Long side wall of an oil-filled transformer tank, which is also half of its cooler. Datum: a lower corner on the inner face; x along the wall, y outward, z up.

- 1,220 long and 1,090 high, welded to the tank floor, the end plates and the lid's rim. All four edges need plain sheet.
- Room outward: 450.
- It sheds 3.5 kW to moving air; aim for at most 250 W/m2.
- Oil pressure near the bottom: 13 kPa in service, 47 kPa when the relief valve lifts. No lasting bulge.
- Swelling oil goes to a separate vessel, so the wall needn't flex.
- Bars may be welded inside it afterwards to tie facing sheets together.

The yearly number is 600.

3.5 kW at 250 W/m2 needs 14 m2, and the flat wall has 1.3 m2. So I fold the wall into fins from one 1.5 mm steel strip on a corrugating line, which leaves no seam down each fin. Folding alone would leave the fins open above and below, so the strip's edges are first notched at each fin. After folding, the fin's two ends are closed and the plain edges joined across its mouth, all with oil-tight welds.

There are 26 fins at 45 pitch, 280 deep and 1,060 high. Two faces each make 15.4 m2, or 227 W/m2. The oil gap is 8, and 34 of air stays between fins. Plain sheet is left for the welds: 15 above and below, 42 at each end.

Pressure decides the rest. A face held only at root and tip spans about 278. At 13 kPa that gives 0.013 x 278² / (2 x 1.5²) = 223 MPa, already close to the yield of S235. With a tie bar at half depth the span is 136, and the stress falls to about 55 MPa in service and 195 MPa at relief. The wall therefore depends on its ties. Thicker sheet instead would need about 3 mm, which is twice the steel.

The model, in FreeCAD:

```python
"""Fin wall. The sheet runs on past the fins to floor and rim, which carry it."""

import FreeCAD as App
import Part
from FreeCAD import Vector


def row(count, pitch, middle=0):
    return [middle + (k - (count - 1) / 2) * pitch for k in range(count)]


LIGHT_T = 1.5
TANK_L = 1220
TANK_H = 1090
FINS = 26
FIN_PITCH = 45
FIN_DEPTH = 280
FIN_GAP = 8
FIN_RIM = 15


def boxes(places, width, depth, height):
    """Boxes centred on the places in x and on the sheet in z, from y = 0 to depth."""
    return [Part.makeBox(width, depth, height, Vector(x - width / 2, 0, (TANK_H - height) / 2))
            for x in places]


fins, height = row(FINS, FIN_PITCH, TANK_L / 2), TANK_H - 2 * FIN_RIM
sheet = Part.makeBox(TANK_L, LIGHT_T, TANK_H)
outer = boxes(fins, FIN_GAP + 2 * LIGHT_T, LIGHT_T + FIN_DEPTH, height)
inner = boxes(fins, FIN_GAP, FIN_DEPTH, height - 2 * LIGHT_T)
part = sheet.multiFuse(outer).removeSplitter()
part = part.cut(inner).removeSplitter()

result = part
Part.show(result)
```
